At the end of a robot column's turn, a pin under the column strikes a pivoted steel dog, and a second pin of the same design is the dog's pivot, so 150 robots take 300 a year. Each sits in a blind socket of 45 mm H7, 60 mm deep, with an M10 thread in the middle of its floor; measured out from the socket's mouth, the struck dog lies between 4 and 50 mm, while the pivoted one is 46 mm thick, has a 45 mm bore and must turn freely in grease under a 56 mm washer. The worst case is the column drive pushing at full torque, which puts 79 kN sideways on the striking pin, and after a crash the pins must come out for replacement.

One plain cylinder does both jobs. It is 106.5 mm long: 60 mm in the socket, 46 mm for the dog, and 0.5 mm so that the washer doesn't clamp the dog.

The load acts about 25 mm outside the socket. I take the pin as held 10 mm inside the mouth, so it bends with 79 kN × 35 mm = 2.8 kN m. With an 11 mm hole through it, the section modulus is 8,885 mm³ and the stress about 311 MPa. Heat-treated 42CrMo4 yields at about 650 MPa in this size; structural steel S355, at about 335 MPa, would have almost nothing in hand.

The hole lets one long M10 screw hold the pin from its free end. It lies on the neutral axis and costs little strength. The pin is turned from bar and ground to 44.95 mm, so it slides in by hand and the dog turns on it. Chamfers of 1 mm lead it in.

The part in build123d (millimetres):

```python
"""Stop pin: z = 0 on its end at the socket's floor, +z toward its free end; the socket's mouth is at z = 60."""

import math
from collections import namedtuple
from build123d import *

X, Y, Z = Vector(1, 0, 0), Vector(0, 1, 0), Vector(0, 0, 1)
Holes = namedtuple("Holes", "at way d depth kind edge", defaults=["drill", 0])  # from each mouth: drill, tap, ream or sink; edge: the mouth's chamfer
Seat = namedtuple("Seat", "at way d depth inner fit", defaults=[0, False])  # a round cut; inner: the cored hole in it
Flat = namedtuple("Flat", "at way size depth")  # a faced pad
Keyseat = namedtuple("Keyseat", "d z key")  # in a shaft of d, on +x, centred at z
Turned = namedtuple("Turned", "outside inside edge", defaults=[None, 0.5])  # steps: first z, then (diameter, up to z)


def polar(radius, angle, about=(0, 0)):
    return about[0] + radius * math.cos(math.radians(angle)), about[1] + radius * math.sin(math.radians(angle))


def on_z(z, spots=((0, 0),)):
    return [Vector(x, y, z) for x, y in spots]


slip = 0.05  # off a keyed shaft or a pin that is pushed in by hand
lead_in = 0.8
backlash = 0.05  # off each gear's tooth, in modules
clear_of = {3: 3.4, 4: 4.5, 5: 5.5, 6: 6.6, 8: 9, 10: 11, 12: 13.5, 16: 17.5, 20: 22}
key_top_gap = 0.3
stop_pin_d = 45
stop_socket = 60
stop_pin_m = 10
dog_t = 46
dog_float = 0.5
stop_pin = Turned((0, (stop_pin_d - slip, stop_socket + dog_t + dog_float)), None, 1)
stop_pin_cuts = [Holes(on_z(0), Z, clear_of[stop_pin_m], stop_pin.outside[-1][1])]


def plane(at, way):
    """The plane through a point that faces along way."""
    way = Vector(way)
    return Plane(origin=at, x_dir=Y if abs(way.X) > 0.99 else (X - way * way.X).normalized(), z_dir=way)


def section_at(way, level):
    """The sketch plane across an axis: (y, z) across X, (x, z) across Y, (x, y) across Z."""
    return Plane.YZ.offset(level) if way.X else Plane.XZ.offset(-level) if way.Y else Plane.XY.offset(level)


def prism(outline, way, start, end, radius=0, mode=Mode.ADD):
    """Extrudes a polygon, or a sketch, along an axis."""
    with BuildSketch(section_at(way, start)) as sketch:
        if isinstance(outline, list):
            with BuildLine():
                Polyline(*outline, close=True)
            make_face()
        else:
            add(outline)
        if radius:
            fillet(sketch.vertices(), radius)
    extrude(sketch.sketch, amount=end - start, dir=way, mode=mode)


def oval(size, about=(0, 0)):
    with BuildSketch(mode=Mode.PRIVATE) as sketch:
        with Locations(about):
            SlotOverall(max(size), min(size), rotation=90 * (size[1] > size[0]))
    return sketch.sketch


def spun(outline, way=Z, at=(0, 0, 0), mode=Mode.ADD):
    """Revolves (radius, distance) points about an axis; an outline that doesn't touch the axis leaves a bore."""
    frame = plane(at, way)
    with BuildSketch(Plane(origin=at, x_dir=frame.x_dir, z_dir=-frame.y_dir)) as sketch:
        with BuildLine():
            Polyline(*outline, close=True)
        make_face()
    revolve(sketch.sketch, Axis(at, way), mode=mode)


def to_axis(outline):
    return [(0, outline[0][1]), *outline, (0, outline[-1][1])]


def stair(steps):
    """The (radius, z) corners of a row of diameters."""
    z, points = steps[0], []
    for d, end in steps[1:]:
        points += [(d / 2, z), (d / 2, end)]
        z = end
    return points


def contour(shape):
    """The half section of a turned piece, with its outside corners chamfered."""
    outside = stair(shape.outside)
    inside = stair(shape.inside) if shape.inside else [(0, outside[0][1]), (0, outside[-1][1])]
    points, out = outside + inside[::-1], []
    for before, corner, after in zip(points[-1:] + points, points, points[1:] + points[:1]):
        a, b = Vector(before) - Vector(corner), Vector(after) - Vector(corner)
        if corner[0] > 0 and b.cross(a).Z > 0 and min(a.length, b.length) > 2.2 * shape.edge:
            out += [tuple(Vector(corner) + v.normalized() * shape.edge)[:2] for v in (a, b)]
        else:
            out.append(corner)
    return out


def cutters(cut):
    """The solids that one machined feature takes away."""
    if isinstance(cut, Keyseat):
        with BuildPart(mode=Mode.PRIVATE) as slot:
            prism(oval((cut.key.width, cut.key.length), (0, cut.z)), X, cut.d / 2 - cut.key.sunk, cut.d / 2 + 1)
        return slot.solids()
    if isinstance(cut, Flat):
        return [Solid.make_box(*cut.size, cut.depth).moved(plane(p, cut.way).location * Pos(-cut.size[0] / 2, -cut.size[1] / 2)) for p in cut.at]
    r = cut.d / 2
    if isinstance(cut, Seat) and cut.fit:
        side = [(r + lead_in, 0), (r, lead_in), (r, cut.depth)]
    elif isinstance(cut, Holes) and cut.edge:
        side = [(r + cut.edge, 0), (r, cut.edge), (r, cut.depth)]
    elif isinstance(cut, Holes) and cut.kind == "sink":  # ISO 10642
        side = [(1.12 * cut.d, 0), (clear_of[cut.d] / 2, 1.12 * cut.d - clear_of[cut.d] / 2), (clear_of[cut.d] / 2, cut.depth)]
    else:
        side = [(r, 0), (r, cut.depth)]
    with BuildPart(mode=Mode.PRIVATE) as tool:
        spun(to_axis(side))
    return [tool.solid().moved(plane(p, cut.way).location) for p in cut.at]


def machine(cuts):
    """Faces, seats and keyseats first, then the holes."""
    for cut in sorted(cuts, key=lambda c: isinstance(c, Holes)):
        add(cutters(cut), mode=Mode.SUBTRACT)


def half_tooth(module, count, radius):
    """Half the angle, in degrees, that an involute tooth of 20 degrees covers at this radius."""
    base = module * count / 2 * math.cos(math.radians(20))
    involute = lambda angle: math.tan(angle) - angle
    return math.degrees((math.pi / 2 - backlash) / count + involute(math.radians(20)) - involute(math.acos(min(base / radius, 1))))


def tooth_gap(module, count, point):
    """The wire round the gap after the tooth on +x; point(radius, angle from that tooth's middle) places it."""
    pitch = module * count / 2
    root, tip = pitch - 1.25 * module, pitch + 1.1 * module
    foot = max(root, pitch * math.cos(math.radians(20)))
    radii = [foot + (tip - foot) * t for t in (0, 0.06, 0.18, 0.4, 0.7, 1)]
    flanks = [[point(r, side * 360 / count + (1 - 2 * side) * half_tooth(module, count, r)) for r in radii] for side in (0, 1)]
    roots = [point(root, side * 360 / count + (1 - 2 * side) * half_tooth(module, count, foot)) for side in (0, 1)]
    edges = [Edge.make_spline(flanks[0]), Edge.make_line(flanks[0][-1], flanks[1][-1]), Edge.make_spline(flanks[1][::-1])]
    floor = [flanks[1][0], *(roots[::-1] if foot > root else []), flanks[0][0]]
    return Wire(edges + [Edge.make_line(a, b) for a, b in zip(floor, floor[1:])])


def hob(teeth):
    gap = Solid.extrude(Face(tooth_gap(teeth.module, teeth.count, lambda r, a: Vector(*polar(r, a), teeth.z0))), (0, 0, teeth.z1 - teeth.z0))
    with PolarLocations(0, teeth.count):
        add(gap, mode=Mode.SUBTRACT)


def keyway_top(d, key):
    return d / 2 + key.height - key.sunk + key_top_gap


def broach(d, key, start, end):
    """The keyway in a bore, on +x."""
    prism([(0, -key.width / 2), (keyway_top(d, key), -key.width / 2), (keyway_top(d, key), key.width / 2), (0, key.width / 2)], Z, start, end, mode=Mode.SUBTRACT)


def ends(shape):
    return shape.outside[0], shape.outside[-1][1]


shape = stop_pin
cuts = stop_pin_cuts
teeth = None
key = None

with BuildPart() as piece:
    spun(contour(shape))
    if teeth:
        hob(teeth)
    if key:
        broach(min(d for d, _ in shape.inside[1:]), key, *ends(shape))
    machine(cuts)

result = piece.part
```
